A belt drive needs rollers that turn the smooth back of its belt through 90°, from a run along a moving beam to a run toward the drive pulley. Both runs pass with their backs 42 mm from the roller's axis. The belt is 75 mm wide.

Each roller turns on two sealed 6203 bearings (17 x 40 x 12 mm) on a fixed axle. Measured from the belt's middle, they sit from 25 to 37 mm on each side. Their inner rings slide on the axle, between a collar and a spacer of 23 mm diameter, with 0.4 mm of end float.

At worst the belt is pulled with 2,400 N, which puts √2 × 2,400 = 3.4 kN on the roller. It runs at up to 1,106 rpm and reverses with every stroke at 15 m/s², so keep it light. The housing leaves a room 86 mm across, from 39 mm below the belt's middle to 41 above. Expect cardboard dust and -10 to 60 °C. Quantity: 2,000 a year.

The belt's path sets the diameter at 84 mm; the length of 76 mm covers the belt. A drum left solid round its bearings would weigh about 0.9 kg and resist every reversal. I use a 6063-T6 extrusion with a 4 mm rim, six 3.5 mm spokes and a 48 mm hub, which comes to about 0.4 kg. The die forms the spokes, so they need no milling.

The belt presses on the rim with 2,400 / (42 × 75) = 0.76 MPa. Between spokes, over 38 mm, that bends it to about 0.76 × 38² / 12 / (4² / 6) = 34 MPa, low for this alloy.

One straight bore takes both bearings, and each stops on a circlip in a groove. Rim, bore and grooves are turned in one chucking, so the rim runs true to the bearings. The outer rings turn under a load that stands still and would creep if loose, so the bore is 39.98 mm, a 0.02 mm press. From 20 to 60 °C the aluminium outgrows the steel by about 40 × 40 × 11.5 × 10⁻⁶ = 0.018 mm, which takes nearly all of that press, so the outer rings must also be fixed with retaining compound. Anodising hardens the rim against dust.

The model, in build123d:

```python
"""Roller. One bore takes both bearings; each stops on a circlip."""

from build123d import *

EDGE = 0.5  # broken edges and lead-ins
SEAT_PRESS = 0.02  # interference of a bearing or a dowel in aluminium
ROLLER_D = 84
BEARING_6203 = (17, 24.4, 40, 12, 6.7)
ROLLER_L, ROLLER_RIM, ROLLER_HUB_D, ROLLER_SPOKES, ROLLER_SPOKE_T = 76, 4, 48, 6, 3.5
ROLLER_BORE = BEARING_6203[2] - SEAT_PRESS  # housing seat 6203, N7
CIRCLIP_T, CIRCLIP_GROOVE_D, CIRCLIP_GROOVE_W = 1.75, 42.5, 1.85  # DIN 472 40
ROLLER_BEARING_Z = 25  # their inner faces, from the belt's middle
GROOVE_Z = ROLLER_BEARING_Z - CIRCLIP_T  # the flank that each circlip bears on
RING_EDGE = 0.3
DOWN = (Align.CENTER, Align.CENTER, Align.MAX)
SIDES = (-1, 1)


def bore(d, depth):
    """A blind hole under each location."""
    Cylinder(d / 2, depth, align=DOWN, mode=Mode.SUBTRACT)


def seat(d, depth):
    """A fitting bore with a lead-in."""
    bore(d, depth)
    Cone(d / 2, d / 2 + EDGE, EDGE, align=DOWN, mode=Mode.SUBTRACT)


def facing(way, *points):
    """Locations at the points, with their z axes pointing that way."""
    return [Plane(point, z_dir=way).location for point in points]


def on_top(z, places):
    return facing((0, 0, 1), *[(x, y, z) for x, y in places])


def underneath(z, places):
    return facing((0, 0, -1), *[(x, y, z) for x, y in places])


def roller_section(stock=0):
    """The extruded drum: rim, spokes and hub; as extruded it has stock on the rim and in the bore."""
    with BuildSketch() as windows:
        Circle(ROLLER_D / 2 - ROLLER_RIM)
        Circle(ROLLER_HUB_D / 2, mode=Mode.SUBTRACT)
        with PolarLocations(ROLLER_D / 4, ROLLER_SPOKES):
            Rectangle(ROLLER_D / 2, ROLLER_SPOKE_T, mode=Mode.SUBTRACT)
        fillet(windows.vertices(), 2)
    with BuildSketch() as section:
        Circle(ROLLER_D / 2 + stock)
        Circle(ROLLER_BORE / 2 - stock, mode=Mode.SUBTRACT)
        add(windows.sketch, mode=Mode.SUBTRACT)
    return section.sketch


with BuildPart() as roller:
    extrude(roller_section(), amount=ROLLER_L / 2, both=True)
    chamfer(roller.edges().filter_by(GeomType.CIRCLE).group_by(SortBy.RADIUS)[-1], RING_EDGE)
    with Locations(*on_top(ROLLER_L / 2, [(0, 0)]), *underneath(-ROLLER_L / 2, [(0, 0)])):
        seat(ROLLER_BORE, EDGE)
    with Locations(*[(0, 0, side * (GROOVE_Z + CIRCLIP_GROOVE_W / 2)) for side in SIDES]):
        Cylinder(CIRCLIP_GROOVE_D / 2, CIRCLIP_GROOVE_W, mode=Mode.SUBTRACT)

result = roller.part
```
